Needed: the crank of a motorised drawing toy, 20,000 a year. It sits on top of an upright motor shaft and swings the pen arm by a steel pin.

- Shaft end: 5.4 mm across, flats 3.7 mm apart, with a 1.7 mm screw hole 9 mm deep. A 2 x 12 mm tapping screw goes in from above.
- The paper platter passes beneath, 5.9 mm below the shaft's end. Its clips stand 2 mm above it and it wobbles by 0.7 mm. Nothing may touch.
- Pin: smooth, 2 mm. A child can move it by hand between strokes of 5 and 10 mm radius, and it must not wobble.
- Worst load on the pin: equal to 8 N sideways, 22 mm above where it enters.
- Torque up to 0.04 N·m when stalled.
- The toy also has a 36 mm pulley for a 1.5 mm round belt, pressed on a 2 mm spindle. Sharing a tool with it would save money.

To share the tool, the crank takes the pulley's body: 36 mm across, a 4.5 mm rim with a belt groove that is idle here, and a thin web with ribs. Only the hub's inserts change. It is moulded in ABS between two slides.

The shaft enters a flatted socket 2 mm deep and stops on its floor. That puts the underside 3.9 mm above the platter, or 1.2 mm clear of a clip at the worst wobble.

The pin's holes are blind, with a 1 mm floor, so the pin can't sink toward the clips. There are eight, at 5 and 10 mm on four sides, in bosses 9 mm high. Each is straight, 8 mm deep and 2.02 mm wide, and its lowest 4 mm has three crush ribs that close to 1.95 mm: tight, yet movable by hand. The core pins are polished, as the holes have no draft, and are ground to size after the first shots. The bridges between the hub and the bosses stop at 5.2 mm, so that the screw's head still seats on the hub.

The pulley comes from the same tool, so its designer is asked to take the same bosses and holes. There they clear the spindle's bearing by 0.6 mm and the screw heads above them by 1.9 mm.

A drafted hole 4.2 mm deep and 2.1 mm wide, in a 5.2 mm boss, would not do. Spread over the pin's full width, the 8 N load would press the plastic there at about 45 MPa, which is about ABS's limit. But the pin would touch only the ribs, 0.25 mm wide, and they flatten: it would then lean by up to 0.4 mm each way at the load's height, and it must not wobble. In the deeper and closer hole, with the ribs flat and the load still 22 mm above the mouth, the pressure is about 12 MPa and the lean 0.07 mm, far less than a pen line's width. Thick bridges join the inner bosses to the hub, but this seat still needs a test.

The model, in build123d:

```python
"""Crank wheel. Z = 0 is its underside, 2 mm below the shaft's end, and Z points up."""

import math
from build123d import *

PLY = 2
GRIP_BORE = 1.97
CLEAR = 2.2
LEAD_IN = 0.3
DRAFT, ROOT_R = 1, 0.45
PITCH = 5  # step of the pin's holes, from the wheel's axis
LEG_H = 40
BASE_TOP = LEG_H + PLY
PLATTER_TOP = 64
SPINDLE_L = 32
WHEEL_D, WHEEL_H, WHEEL_ROOT_D, WHEEL_DISH_D, WHEEL_WEB = 36, 4.5, 33.4, 31, 1.3
WHEEL_HUB_D, WHEEL_HUB_H, WHEEL_BOSS_D, WHEEL_BOSS_H = 5.6, 6, 4, 9
WHEEL_RIB_W, WHEEL_RIB_H, WHEEL_BRIDGE_W, WHEEL_BRIDGE_H = 1, 3, 2.4, 5.2  # the bridges stay below the screw's seat on the hub
PIN_BORE, PIN_FLOOR = 2.02, 1  # the crank pin's blind holes, deep and close so that it doesn't wobble
CRUSH_RIBS, CRUSH_RIB_W, CRUSH_RIB_L, CRUSH_GRIP = 3, 0.25, 4, 1.95  # they hold the pin with about 45 N, so that a hand can move it
SOCKET_DEPTH, SOCKET_BOSS_D, SOCKET_PLAY = 2, 8, 0.15
GROOVE_FLARE = 20
BELT_CORD = 1.5
CASE_H = 18.8
SHAFT_D = 5.4
SHAFT_FLATS = 3.7
SHAFT_L = 37
MOTOR_Z = BASE_TOP + CASE_H / 2
PULLEY_UNDER = MOTOR_Z - SHAFT_L / 2 - WHEEL_H  # underside of the 36 mm belt pulley, above the bench
SPINDLE_Z = PLATTER_TOP - PLY - SPINDLE_L  # between the platter's underside and the floor of the pulley's bore
UP = (Align.CENTER, Align.CENTER, Align.MIN)
DOWN = (Align.CENTER, Align.CENTER, Align.MAX)
WHEEL_HOLES = [(i * radius, j * radius) for radius in (PITCH, 2 * PITCH) for i, j in ((1, 0), (0, 1), (-1, 0), (0, -1))]


def polar(radius, degrees):
    return radius * math.cos(math.radians(degrees)), radius * math.sin(math.radians(degrees))


def flatted(diameter, across):
    """A circle with two flats, across Y."""
    with BuildSketch() as outline:
        Circle(diameter / 2)
        Rectangle(diameter + 1, across, mode=Mode.INTERSECT)
    return outline.sketch


def groove_section(root_d, outer_d, z):
    """A round-bottomed V groove for the belt, in the XZ plane."""
    r = BELT_CORD / 2 + 0.05
    centre = root_d / 2 + r
    dx, dz = polar(r, 90 + GROOVE_FLARE)
    mouth = outer_d / 2 + 0.2
    spread = dz + (mouth - centre - dx) * math.tan(math.radians(GROOVE_FLARE))
    with BuildSketch(Plane.XZ) as section:
        with BuildLine():
            ThreePointArc((centre + dx, z + dz), (root_d / 2, z), (centre + dx, z - dz))
            Polyline((centre + dx, z - dz), (mouth, z - spread), (mouth, z + spread), (centre + dx, z + dz))
        make_face()
    return section.sketch


def rims(part, diameter, *heights):
    """The circular edges of that diameter at those heights."""
    return [e for e in part.edges().filter_by(GeomType.CIRCLE) if abs(2 * e.radius - diameter) < 1e-3 and any(abs(e.arc_center.Z - z) < 1e-3 for z in heights)]


def crank_pin_hole():
    """The room of a straight blind hole with crush ribs in its lowest part, down from its mouth"""
    depth = WHEEL_BOSS_H - PIN_FLOOR
    with BuildPart() as hole:
        Cylinder(PIN_BORE / 2, depth, align=DOWN)
        with PolarLocations(PIN_BORE / 2, CRUSH_RIBS):
            with Locations((0, 0, -depth)):
                Box(PIN_BORE / 2, CRUSH_RIB_W, CRUSH_RIB_L, align=UP, mode=Mode.SUBTRACT)
        Cylinder(CRUSH_GRIP / 2, depth, align=DOWN)
        Cone(CRUSH_GRIP / 2 - LEAD_IN, CRUSH_GRIP / 2 + LEAD_IN, 2 * LEAD_IN, align=DOWN)
    return hole.part


socket = True

groove, hole = groove_section(WHEEL_ROOT_D, WHEEL_D, WHEEL_H / 2), crank_pin_hole()
flats = flatted(SHAFT_D + SOCKET_PLAY, SHAFT_FLATS + SOCKET_PLAY)
with BuildPart() as wheel:
    Cylinder(WHEEL_D / 2, WHEEL_H, align=UP)
    revolve(groove, Axis.Z, mode=Mode.SUBTRACT)
    with BuildSketch(Plane.XY.offset(WHEEL_H)):
        Circle(WHEEL_DISH_D / 2)
    extrude(amount=WHEEL_WEB - WHEEL_H, taper=DRAFT, mode=Mode.SUBTRACT)
    web = Plane.XY.offset(WHEEL_WEB)
    with BuildSketch(web):
        with PolarLocations(0, 2, angular_range=180):
            Rectangle(WHEEL_DISH_D + 0.5, WHEEL_RIB_W)
        if socket:
            Circle(SOCKET_BOSS_D / 2)
    extrude(amount=WHEEL_RIB_H - WHEEL_WEB)
    for angle in (0, 90):
        with BuildSketch(web):
            Rectangle(2 * PITCH, WHEEL_BRIDGE_W, rotation=angle)
        extrude(amount=WHEEL_BRIDGE_H - WHEEL_WEB, taper=DRAFT)
    with BuildSketch(web):
        with Locations(*WHEEL_HOLES):
            Circle(WHEEL_BOSS_D / 2)
    extrude(amount=WHEEL_BOSS_H - WHEEL_WEB, taper=DRAFT)
    with BuildSketch(web):
        Circle(WHEEL_HUB_D / 2)
    extrude(amount=WHEEL_HUB_H - WHEEL_WEB, taper=DRAFT)
    fillet([e for floor in wheel.faces().filter_by(Plane.XY).filter_by_position(Axis.Z, 0.1, WHEEL_WEB + 0.1) for e in floor.edges()], ROOT_R)
    with Locations(*[(x, y, WHEEL_BOSS_H) for x, y in WHEEL_HOLES]):
        add(hole, mode=Mode.SUBTRACT)
    bore, floor = (CLEAR, 0) if socket else (GRIP_BORE, SPINDLE_Z - PULLEY_UNDER)
    with Locations((0, 0, WHEEL_HUB_H)):
        Hole(bore / 2, WHEEL_HUB_H - floor)
    chamfer(rims(wheel, bore, WHEEL_HUB_H), LEAD_IN)
    if socket:  # TT output shaft
        extrude(flats, SOCKET_DEPTH, mode=Mode.SUBTRACT)
        chamfer(wheel.faces().sort_by(Axis.Z)[0].inner_wires()[0].edges(), LEAD_IN)

result = wheel.part
```
